- Joins a level shelf to an upright channel inside a robot's body. The same piece serves at four heights, two of them per shelf, either way up.
- Datum: the upright's outer face (x 0), the shelf's face (z 0) and the upright's middle (y 0).
- Upright: two M5 screws into nuts at y ±35, z 19.
- Shelf: two M5 screws at x 30, y ±50. They come from the shelf's far side, and no one can hold a nut behind them.
- Worst load: a push at the robot's head puts up to 350 N, up or down, on one shelf screw.
- The upright is 124 mm wide.
- 800 a year, for indoor use.

This is a length of standard angle, so I look for a section that fits instead of bending one. Unequal 50 × 30 × 5 mm angle in 6063 does it. The long leg lies against the shelf and reaches 20 mm past its screws; the short leg leaves 11 mm beyond the upright's screws.

A length of 120 mm nearly fills the upright's width and leaves 10 mm beyond the outer holes.

The leg bends over the 25 mm from the upright leg's face to the shelf screw. If 60 mm of its length works for one screw, the stress is 350 × 25 / (60 × 5² / 6) = 35 MPa, so 5 mm is ample.

The thickness also takes thread: the shelf's two holes are tapped M5, with six turns, so no nuts are needed there. The upright's holes are plain 5.5 mm. The piece is symmetric about its middle, so one part fits both sides and either way up.

CAD program (CadQuery, mm):

```python
"""Shelf angle."""

import cadquery as cq

COLUMN_X = 100
ANGLE, ANGLE_T, ANGLE_SCREW_Z, ANGLE_SCREW_Y, SHELF_SCREW_X, SHELF_SCREW_Y = (50, 30, 120), 5, 19, 35, 130, 50
CLEARANCE = {3: 3.4, 4: 4.5, 5: 5.5, 6: 6.6}

column_holes = (
    cq.Workplane("YZ")
    .pushPoints([(y, ANGLE_SCREW_Z) for y in (-ANGLE_SCREW_Y, ANGLE_SCREW_Y)])
    .circle(CLEARANCE[5] / 2)
    .extrude(ANGLE_T)
)

# threads are plain, at their major diameter
shelf_holes = (
    cq.Workplane("XY")
    .pushPoints([(SHELF_SCREW_X - COLUMN_X, y) for y in (-SHELF_SCREW_Y, SHELF_SCREW_Y)])
    .circle(5 / 2)
    .extrude(ANGLE_T)
)

angle = (
    cq.Workplane("XY")
    .box(ANGLE[0], ANGLE[2], ANGLE_T, centered=(False, True, False))
    .union(cq.Workplane("XY").box(ANGLE_T, ANGLE[2], ANGLE[1], centered=(False, True, False)))
    .cut(column_holes)
    .cut(shelf_holes)
)

result = angle
```
